Front half of the body shell of a 40 g toy robot, 200,000 a year. X runs forward from the seam with the rear half, Y left, Z up from the floor; mm.

- Rear half: four 1.7 × 6 tapping screws from behind at (y, z) ±16.7, 10 and ±7.2, 39.4, their tips at x 3.7. Round each screw a socket, 1.0 deep and narrowing from 3.7 at the seam to 3.5, takes a spigot of this half.
- Arms, on the Y axis at z 38.8: shaft 4.2, flange 6.0 at y 11.85 to 12.95, O-ring 3 × 1 inboard. They turn stiffly.
- Neck, on Z: shaft 7.0, flange 9.6 at z 40.9 to 42.8 with an 80° front notch, O-ring 7 × 1. It turns 25° each way and rests at z 45.2.
- Chassis plate: z 5.8 to 7.0.
- Skids, through the chassis plate at (x, y) 10.4, ±9.8: top at z 8.15. The sensor board lies on them, z 8.15 to 9.15, out to y ±9.0, and must not carry a hand's weight.
- Keypad: 21 × 14, centred at z 28.2, back at x 11.6; 1.6 pegs at (−9.2, 24.6) and (9.2, 26.4).
- Circuit board: front face at x 4.6, on pegs at (±10.2, 33.75).
- Hand loads: 70 N on head or arm, 0.34 N m on the neck. Falls of 850 mm.

The arm and neck axes both lie in the seam, so this half can be a single ABS injection moulding whose seats all open straight back. Walls are 1.3 mm with 1° of draft. The eye in each dummy wheel is 0.2 mm deep at its edge. Its front edge would block the outer half of the mould, so the inner half forms the eye. The floor falls 0.05 mm toward the seam to let that half out; a level floor would drag on it, and a rising one would catch it. The rear half carries the other half of each eye: its designer is asked to lower the middle of the floor there by 0.1 mm, to the same 0.25 mm deep, so that it draws too and the floors meet without a step.

Each shoulder has a 4.4 mm bore, a 6.4 mm pocket for the flange and a 4.6 mm seat that squeezes the O-ring by 0.2 mm, which gives the stiff turning. A 30° wedge in the neck's 80° notch leaves 25° each way.

The screw bosses have holes that taper from about 1.4 mm and run down to the wall, so that no thick lump sinks the outer face. Ribs tie them to the nearest wall.

Two forks take the chassis plate with 0.15 mm of play. The keypad's pocket is 0.2 mm larger than the keypad, and its two offset peg holes admit it one way up. Two posts end 0.2 mm in front of the circuit board and keep it on its pegs.

The part in FreeCAD (millimetres):

```python
"""Body front."""

import FreeCAD as App
import Part
from FreeCAD import Vector
from math import acos, atan2, copysign, cos, degrees, hypot, radians, sin, sqrt, tan

SIDES = (-1, 1)  # right, left
WALL, RIB, DRAFT, CORE_DRAFT = 1.3, 0.9, 1.0, 0.6
SCREW_PILOT = 1.3
SCREW_CLEAR = 2.0
BASE_LENGTH, BASE_WIDTH, BASE_FULLNESS = 45.2, 42.6, 2.3
BASE_ROWS = [(9, 0), (11.3, 0.55), (13.5, 1.65), (15.5, 3.15), (17.4, 5.0), (19.1, 7.1)]
RIM_Z, LEDGE_Z = 4.4, 18.9
WAIST = (12.4, 12.7)  # half axes of the opening into the torso
LINE_Z, LINE_DIP, LINE_WIDTH, LINE_DEPTH = 13.1, 1.8, 0.4, 0.3
LINE_DIP_Y = (7.4, 9.3)
PANEL = [(6.4, 12.5), (7.9, 13.7), (7.1, 15.4)]  # half outline, y and z
HUB_Z, HUB_R, HUB_Y, HUB_DOME = 8.1, 5.5, 21.9, 0.7
HUB_FLAT_R, HUB_EYE_R, HUB_EYE_DEPTH = 3.2, 1.7, 0.2
HUB_CORE = [(4.0, 20.9), (5.8, 19.3)]  # radius and y of the steps that hollow wheel and arch
ARCH_R, ARCH_FOOT, ARCH_Y, ARCH_LEAN = 7.1, 7.7, 21.2, 4
EDGE_R, FLANK_DROP = 1.8, 0.3  # the flanks' crease lies that much under the chest's
TORSO_ROWS = [(20.0, 12.3, 14.6), (23.9, 13.7, 17.2), (41.3, 9.8, 11.6)]
CHEST_SLOPE = atan2(TORSO_ROWS[1][1] - TORSO_ROWS[2][1], TORSO_ROWS[2][0] - TORSO_ROWS[1][0])
FLANK_SLOPE = atan2(TORSO_ROWS[1][2] - TORSO_ROWS[2][2], TORSO_ROWS[2][0] - TORSO_ROWS[1][0])
KEYPAD_W = 21
KEYPAD_H = 14
KEYPAD_Z = 28.2
KEYPAD_X = 11.6
KEYPAD_PEGS, PEG_D = [(-9.2, -3.6), (9.2, -1.8)], 1.6  # offset, so that it fits one way up
BADGE_Y, BADGE_Z, BADGE_R, BADGE_H = 10.0, 38.8, 2.6, 0.6
BODY_SCREWS = [(s * y, z) for y, z in ((16.7, 10.0), (7.2, 39.4)) for s in SIDES]
BOSS_D = 3.6
SPIGOT = 1.0
LUG_X, LUG_Y, LUG_W, LUG_PLAY = 16.8, 11.1, 3.0, 0.15  # the lugs that hold the chassis
SHOULDER_Z, SHOULDER_RING_R, SHOULDER_RING_H = 38.8, 4.0, 1.3
PLAY, CORD, SQUEEZE = 0.2, 1.0, 0.2  # running clearance on a diameter; the friction O-rings' section, and how far it is squeezed
ARM_SEAT_Y, ARM_FLANGE_D, ARM_FLANGE_T, ARM_STUB_D, ARM_STUB_L = 13.0, 6.0, 1.1, 3.0, 1.45
ARM_STUB_Y = ARM_SEAT_Y - PLAY / 4 - ARM_FLANGE_T
ARM_D = (4.2, 3.5)
COLLAR_R, NECK_Z = 6.1, 45.2
NECK_D = 7.0
NECK_LIP = 2.2
NECK_FLANGE_D = 9.6
NECK_FLANGE_T = 1.9
NECK_STOP_ANGLE = 15
NECK_END = -NECK_LIP - PLAY - NECK_FLANGE_T
SKID_X = 10.4
CHASSIS_Z, CHASSIS_T, SHROUD_T = 5.8, 1.2, 1.15
DECK_Z = CHASSIS_Z + CHASSIS_T
BOARD_T = 1.0
BOARD_X = 3.6
BOARD_Z = 28.75
BOARD_PEGS = [(s * 10.2, 5.0) for s in SIDES]
SENSOR_BOARD_Z = DECK_Z + SHROUD_T
SEAM = (Vector(0, 0, 0), Vector(-1, 0, 0))  # a point on the plane, and the way out of the part


def toward(start, length, angle):
    return start[0] + length * cos(radians(angle)), start[1] + length * sin(radians(angle))


def drafted(z, way):
    """A level plane at the seam that rises (way 1) or falls (way -1) by the draft toward +X, as a point and the way out of the part."""
    return Vector(0, 0, z), Vector(tan(radians(DRAFT)), 0, -way)


def placed(shape, position, rotation):
    return shape.transformed(App.Placement(position, rotation).toMatrix())


def trimmed(shape, point, outward):
    """The shape without what lies beyond a plane."""
    beyond = Part.makeBox(200, 200, 100, Vector(-100, -100, 0))
    return shape.cut(placed(beyond, point, App.Rotation(Vector(0, 0, 1), outward)))


def joined(first, *others):
    return first.multiFuse(list(others)).removeSplitter()


def chest_x(z):
    low, depth, _ = TORSO_ROWS[1]
    return depth + EDGE_R / cos(CHEST_SLOPE) - (z - low) * tan(CHEST_SLOPE)


def flank_y(z):
    low, _, width = TORSO_ROWS[1]
    return width + EDGE_R / cos(FLANK_SLOPE) - (z - low + FLANK_DROP) * tan(FLANK_SLOPE)


def rod(start, end, d, end_d=None):
    """A round bar from point to point, tapered if it has a second diameter."""
    way = Vector(*end) - Vector(*start)
    if end_d in (None, d):
        return Part.makeCylinder(d / 2, way.Length, Vector(*start), way)
    return Part.makeCone(d / 2, end_d / 2, way.Length, Vector(*start), way)


def post(at, x0, x1, d, draft=CORE_DRAFT):
    """A boss or core pin along X that has d at x0 and grows by its draft toward x1."""
    return rod((x0, *at), (x1, *at), d, d + 2 * abs(x1 - x0) * tan(radians(draft)))


def rounded(points, radii):
    """A closed wire through the points; radii rounds corners by their index."""
    radii = dict(radii)
    corners = []
    for k, corner in enumerate(points):
        if k not in radii:
            corners.append((corner, corner, corner))
            continue
        radius = radii[k]
        back = (points[k - 1] - corner).normalize()
        on = (points[(k + 1) % len(points)] - corner).normalize()
        half = back.getAngle(on) / 2
        middle = corner + (back + on).normalize() * (radius / sin(half) - radius)
        corners.append((corner + back * (radius / tan(half)), middle, corner + on * (radius / tan(half))))
    edges = []
    for k, corner in enumerate(corners):
        if k in radii:
            edges.append(Part.Arc(*corner).toShape())
        edges.append(Part.LineSegment(corner[2], corners[(k + 1) % len(corners)][0]).toShape())
    return Part.Wire(edges)


def turned(profile, radii=()):
    """A solid of revolution about Z from (r, z) corners; radii rounds corners by their index."""
    section = Part.Face(rounded([Vector(r, 0, z) for r, z in profile], radii))
    return section.revolve(Vector(0, 0, 0), Vector(0, 0, 1), 360)


def block(x, length, at, width, height, draft=CORE_DRAFT, radius=0):
    """A bar along +X with a rectangular section about at, that grows by its draft."""
    wires = []
    for along in (0, length):
        more = along * tan(radians(draft))
        u, v = width / 2 + more, height / 2 + more
        points = [Vector(x + along, at[0] + a * u, at[1] + b * v) for a, b in ((-1, -1), (1, -1), (1, 1), (-1, 1))]
        wires.append(rounded(points, [(k, radius + more) for k in range(4)] if radius else ()))
    return Part.makeLoft(wires, True, True)


def hull(circles, y):
    """The face at y in a band that goes round (centre, radius) circles, listed anticlockwise in x and z."""
    pairs = list(zip(circles, circles[1:] + circles[:1]))
    ways = [degrees(atan2(b[1] - a[1], b[0] - a[0]) - acos((ra - rb) / hypot(b[0] - a[0], b[1] - a[1]))) for (a, ra), (b, rb) in pairs]

    def point(centre, radius, angle):
        x, z = toward(centre, radius, angle)
        return Vector(x, y, z)

    edges = []
    for k, ((a, ra), (b, rb)) in enumerate(pairs):
        wrap = (ways[k] - ways[k - 1]) % 360
        edges.append(Part.Arc(*(point(a, ra, ways[k] - wrap * f) for f in (1, 0.5, 0))).toShape())
        edges.append(Part.LineSegment(point(a, ra, ways[k]), point(b, rb, ways[k])).toShape())
    return Part.Face(Part.Wire(edges))


def both_sides(half):
    """A closed outline from its corners on one side of the first axis' zero."""
    return [*half, *((-u, v) for u, v in reversed(half))]


def base_points(inset, angles):
    a, b, power = BASE_LENGTH / 2 - inset, BASE_WIDTH / 2 - inset, BASE_FULLNESS
    reach = lambda t: (abs(cos(t) / a) ** power + abs(sin(t) / b) ** power) ** (-1 / power)
    return [toward((0, 0), reach(radians(angle)), angle) for angle in angles]


def base_body(inset):
    """The front half of the base, that much inside its skin and not yet cut at the rim."""
    sections = []
    for k, (z, drawn_in) in enumerate(BASE_ROWS):
        below, above = BASE_ROWS[max(k - 1, 0)], BASE_ROWS[min(k + 1, len(BASE_ROWS) - 1)]
        slope = (above[1] - below[1]) / (above[0] - below[0]) if k else 0
        points = [Vector(x, y, z) for x, y in base_points(drawn_in + inset * hypot(1, slope), range(-105, 106, 15))]
        flank = Part.BSplineCurve()
        flank.interpolate(points)
        sections.append(Part.Wire([flank.toShape(), Part.LineSegment(points[-1], points[0]).toShape()]))
    upper = Part.makeLoft(sections, True, False, False, 8)
    lower = Part.Face(sections[0]).extrude(Vector(0, 0, 1 - BASE_ROWS[0][0]))
    body = trimmed(joined(upper, lower), *SEAM)
    return trimmed(body, *drafted(LEDGE_Z - inset, -1))


def torso_body(inset):
    """The front half of the torso, that much inside its skin: a faceted core, grown by the edge radius."""
    lean = tan(radians(DRAFT))
    core = Part.makeBox(20, 40, 50, Vector(-3, -20, 0))
    core = trimmed(core, *drafted(TORSO_ROWS[0][0], 1))
    core = trimmed(core, *drafted(TORSO_ROWS[-1][0], -1))
    for (z0, depth0, width0), (z1, depth1, width1) in zip(TORSO_ROWS, TORSO_ROWS[1:]):
        core = trimmed(core, Vector(depth0, 0, z0), Vector(z1 - z0, 0, depth0 - depth1))
        for side in SIDES:
            core = trimmed(core, Vector(0, side * width0, z0 - FLANK_DROP), Vector(lean * (z1 - z0), side * (z1 - z0), width0 - width1))
    grown = core.Solids[0].makeOffsetShape(EDGE_R - inset, 1e-4, inter=True)
    return trimmed(Part.makeSolid(grown.Shells[0]), *SEAM)


def hub_rooms(inset):
    """The hollows behind both dummy wheels and their arches, that much inside the skin."""
    more, lean = WALL - inset, tan(radians(2 * DRAFT))
    (eye, deep), (arch, shallow) = ((r + more, y + more) for r, y in HUB_CORE)
    room = turned([(0, 16), (arch, 16), (arch, shallow), (eye, shallow + (arch - eye) * lean), (eye, deep), (0, deep + eye * lean)])
    half_turn = App.Rotation(Vector(0, 0, 1), 180)
    return [placed(room, Vector(0, 0, HUB_Z), App.Rotation(Vector(1, 0, 0), -90 * side) * half_turn) for side in SIDES]


def body_inside(inset):
    """Base, waist and torso as one, that much inside the skin."""
    a, b = (half + WALL - inset for half in WAIST)
    z = LEDGE_Z - 3
    ellipse = Part.Ellipse(Vector(0, b, z), Vector(a, 0, z), Vector(0, 0, z))
    waist = Part.Face(Part.Wire([ellipse.toShape()])).extrude(Vector(0, 0, 6))
    room = trimmed(joined(waist, *hub_rooms(inset)), *SEAM)
    return joined(room, base_body(inset), torso_body(inset))


def trim_lines():
    """The groove round the base; in front it dips under a sunk panel."""
    inner, outer = LINE_DIP_Y
    path = [(inner, LINE_Z - LINE_DIP), (outer, LINE_Z), (BASE_WIDTH / 2 + 1, LINE_Z)]
    path = [*((-y, z) for y, z in reversed(path)), *path]
    groove = [*((y, z - LINE_WIDTH / 2) for y, z in path), *((y, z + LINE_WIDTH / 2) for y, z in reversed(path))]
    lines = []
    for outline in (groove, both_sides(PANEL)):
        face = Part.Face(rounded([Vector(3, y, z) for y, z in outline], ()))
        lines.append(face.extrude(Vector(BASE_LENGTH / 2, 0, 0)))
    return joined(*lines).cut(base_body(LINE_DEPTH))


def radius_arc(start, end, radius):
    """An arc in the YZ plane that bulges to the left of its way."""
    way = end - start
    sagitta = radius - sqrt(radius ** 2 - (way.Length / 2) ** 2)
    middle = (start + end) * 0.5 + Vector(1, 0, 0).cross(way).normalize() * sagitta
    return Part.Arc(start, middle, end).toShape()


def dummy_wheel():
    """The arch and the dummy wheel on the left flank: a dome with a flat face and a shallow eye, whose floor falls toward the seam so that the mould's inner half draws."""
    root, foot = 15.5, RIM_Z - 1
    arch = hull([((0, HUB_Z), ARCH_R), ((0, foot - 3), ARCH_FOOT + 0.3)], root).extrude(Vector(0, 8, 0))
    arch = trimmed(arch, Vector(0, ARCH_Y, HUB_Z), Vector(tan(radians(2 * DRAFT)), 1, tan(radians(ARCH_LEAN)))).Solids[0]
    face = max(arch.Faces, key=lambda f: f.CenterOfMass.y)
    arch = trimmed(arch.makeFillet(0.7, face.Edges), *drafted(RIM_Z, 1))
    top, eye = HUB_Y + HUB_DOME, HUB_Z + HUB_EYE_R
    crown = Vector(0, top - 0.05, HUB_Z + HUB_FLAT_R)
    rim = Vector(0, HUB_Y - 0.6, HUB_Z + HUB_R)
    shoulder = Vector(0, HUB_Y + 0.1, HUB_Z + HUB_R - 0.6)
    lines = Part.makePolygon([
        crown,
        Vector(0, top, eye),
        Vector(0, top - HUB_EYE_DEPTH, eye - 0.3),
        Vector(0, top - HUB_EYE_DEPTH - 0.05, HUB_Z),
        Vector(0, root, HUB_Z),
        Vector(0, root, HUB_Z + HUB_R),
        rim,
    ])
    section = Part.Face(Part.Wire([*lines.Edges, radius_arc(rim, shoulder, 0.8), radius_arc(shoulder, crown, 6)]))
    hub = section.revolve(Vector(0, 0, HUB_Z), Vector(0, 1, 0), 360)
    return trimmed(joined(arch, hub), *SEAM)


def shoulder_seat(side):
    """The O-ring's seat, the flange's pocket and the bore of one arm."""
    ring, flange, bore = ARM_STUB_D / 2 + CORD - SQUEEZE, ARM_FLANGE_D / 2 + PLAY, (ARM_D[0] + PLAY) / 2
    floor, step = ARM_STUB_Y - ARM_STUB_L - 0.4, ARM_STUB_Y - 0.15
    seat = turned([(0, floor), (ring, floor), (ring, step), (flange, step), (flange, ARM_SEAT_Y), (bore, ARM_SEAT_Y), (bore, ARM_SEAT_Y + 4.5), (0, ARM_SEAT_Y + 5.5)])
    return placed(seat, Vector(0, 0, SHOULDER_Z), App.Rotation(Vector(1, 0, 0), -90 * side))


def neck_seat():
    """The flange's room, the bore and the O-ring's seat."""
    room, bore, ring = NECK_FLANGE_D / 2 + PLAY, (NECK_D + PLAY) / 2, NECK_D / 2 + CORD - SQUEEZE
    low, lip, floor = NECK_END - 0.3, -NECK_LIP, -CORD - PLAY
    seat = turned([(0, low), (room, low), (room, lip), (bore, lip), (bore, floor), (ring, floor), (ring, 1), (0, 2)])
    return seat.translated(Vector(0, 0, NECK_Z))


def pivot_ribs(low, limit):
    """Ribs whose ends squeeze the arms' O-rings, and the wedge, down to low, that stops the neck."""
    nose, heel = (toward((0, 0), radius, NECK_STOP_ANGLE) for radius in (NECK_D / 2 + 0.35, NECK_FLANGE_D / 2 + 0.4))
    ribs = [block(0, 14, (y + copysign(4.4, y), SHOULDER_Z), 6, 1.3) for y, _ in BODY_SCREWS[2:]]
    ribs.append(block(heel[0], 8, (0, low + 2), 2 * heel[1], 4))
    ribs = joined(*ribs).common(limit).cut([shoulder_seat(side) for side in SIDES])
    corners = [(nose[0], -nose[1]), (heel[0], -heel[1]), heel, nose]
    wedge = Part.Face(rounded([Vector(x, y, low) for x, y in corners], ()))
    return joined(ribs, wedge.extrude(Vector(0, 0, NECK_Z - NECK_LIP + 0.1 - low)))


def body_shell(room):
    """The front half of base and torso, on the +X side of the seam."""
    ring = turned([(0, -1), (SHOULDER_RING_R, -1), (SHOULDER_RING_R - 0.3, SHOULDER_RING_H), (0, SHOULDER_RING_H)], [(2, 1.1)])
    collar = turned([(0, NECK_Z - 3), (COLLAR_R, NECK_Z - 3), (COLLAR_R, NECK_Z), (0, NECK_Z)], [(2, 1.0)])
    shell = trimmed(base_body(0), *drafted(RIM_Z, 1)).cut(trim_lines())
    wheel = dummy_wheel()
    shell = joined(shell, wheel, wheel.mirror(Vector(0, 0, 0), Vector(0, 1, 0)), torso_body(0), collar)
    rings = []
    for side in SIDES:
        turn = App.Rotation(Vector(1, 0, 0), -side * (90 - degrees(FLANK_SLOPE)))
        rings.append(placed(ring, Vector(0, side * flank_y(SHOULDER_Z), SHOULDER_Z), turn))
    shell = trimmed(joined(shell, *rings), *SEAM)
    return shell.cut([room, neck_seat(), *map(shoulder_seat, SIDES)])


def chassis_lugs():
    """Two forks that take the chassis' edge between them."""
    x0, x1, bevel = LUG_X, LUG_X + 5, 0.3
    low, high = CHASSIS_Z, DECK_Z + LUG_PLAY
    lower = [(x0, RIM_Z - 1), (x1, RIM_Z - 1), (x1, low), (x0 + bevel, low), (x0, low - bevel)]
    upper = [(x0 + bevel, high), (x1, high), (x1, DECK_Z + 1.6), (x0, DECK_Z + 1.6), (x0, high + bevel)]
    lugs = []
    for side in SIDES:
        for profile in (lower, upper):
            face = Part.Face(rounded([Vector(x, side * LUG_Y - LUG_W / 2, z) for x, z in profile], ()))
            lugs.append(face.extrude(Vector(0, LUG_W, 0)))
    return trimmed(joined(*lugs), *drafted(RIM_Z, 1))


def boss_rib(at):
    """Ties a screw boss to the nearest wall: the flank in the base, the roof in the torso."""
    y, z = at
    if z < LEDGE_Z:
        return block(0, 20, (y + copysign(3, y), z), 6, RIB)
    return block(0, 20, (y, z + 3), RIB, 6)


def pilot(at, room):
    """A front boss' hole, which cores it right down to the wall."""
    hole = rod((-SPIGOT, *at), (15, *at), SCREW_PILOT + 0.09, SCREW_PILOT - 0.22)
    return joined(room, post(at, -SPIGOT, 1, SCREW_CLEAR)).common(hole)


def keypad_pocket(more=0.0):
    return block(KEYPAD_X - more, 6, (0, KEYPAD_Z), KEYPAD_W + PLAY + 2 * more, KEYPAD_H + PLAY + 2 * more, DRAFT, 0.35 + more)


def board_pegs():
    return [(y, BOARD_Z + z) for y, z in BOARD_PEGS]


room = body_inside(WALL)
mid_wall = body_inside(WALL / 2)

inside = [chassis_lugs()]
for at in BODY_SCREWS:
    inside += [post(at, 0, 20, BOSS_D - 0.2), boss_rib(at)]
inside.append(keypad_pocket(1.2))
# closes the slit between pocket and floor
inside.append(block(KEYPAD_X - 1.2, 5, (0, KEYPAD_Z - KEYPAD_H / 2 - 1.2), KEYPAD_W, 1.2, DRAFT))
inside += [post(at, BOARD_X + BOARD_T + PLAY, 14, BOSS_D - 0.2) for at in board_pegs()]
# ribs over the skids take a hand's weight off the sensor board
inside += [block(SKID_X + 1.6, 10, (side * LUG_Y, SENSOR_BOARD_Z + 0.1 + 5), 1.1, 10) for side in SIDES]
inside = joined(*inside).common(mid_wall)

body = joined(body_shell(room), inside, pivot_ribs(NECK_Z + NECK_END, mid_wall))
body = joined(body, *(rod((-SPIGOT, *at), (0, *at), BOSS_D - 0.3, BOSS_D - 0.1) for at in BODY_SCREWS))
body = body.cut([pilot(at, room) for at in BODY_SCREWS])
body = body.cut([post(at, KEYPAD_X - WALL, BOARD_X, PEG_D - 0.12) for at in board_pegs()])
body = body.cut(keypad_pocket())
body = body.cut([rod((KEYPAD_X - 1.3, y, KEYPAD_Z + z), (KEYPAD_X, y, KEYPAD_Z + z), PEG_D + PLAY) for y, z in KEYPAD_PEGS])

chest = (
    Vector(chest_x(BADGE_Z), BADGE_Y, BADGE_Z),
    App.Rotation(Vector(0, 1, 0), Vector(-sin(CHEST_SLOPE), 0, cos(CHEST_SLOPE)), Vector(cos(CHEST_SLOPE), 0, sin(CHEST_SLOPE)), "ZXY"),
)
badge = turned([(0, -0.9), (BADGE_R + 0.3, -0.9), (BADGE_R - 0.1, BADGE_H), (0, BADGE_H)], [(2, 0.25)])
body = joined(body, placed(badge, *chest))

# the spanner on the badge
floor = BADGE_H - 0.15
spanner = Part.makeBox(2.2, 0.6, 0.15, Vector(-1.1, -0.3, floor))
spanner = joined(spanner, *(Part.makeCylinder(0.65, 0.15, Vector(x, 0, floor)) for x in (-1.2, 1.2)))
spanner = spanner.cut([Part.makeBox(1.0, 0.5, 0.15, Vector(x - 0.5, -0.25, floor)) for x in (-1.8, 1.8)])
body = body.cut(placed(spanner, *chest))

result = body.removeSplitter()
Part.show(result)
```
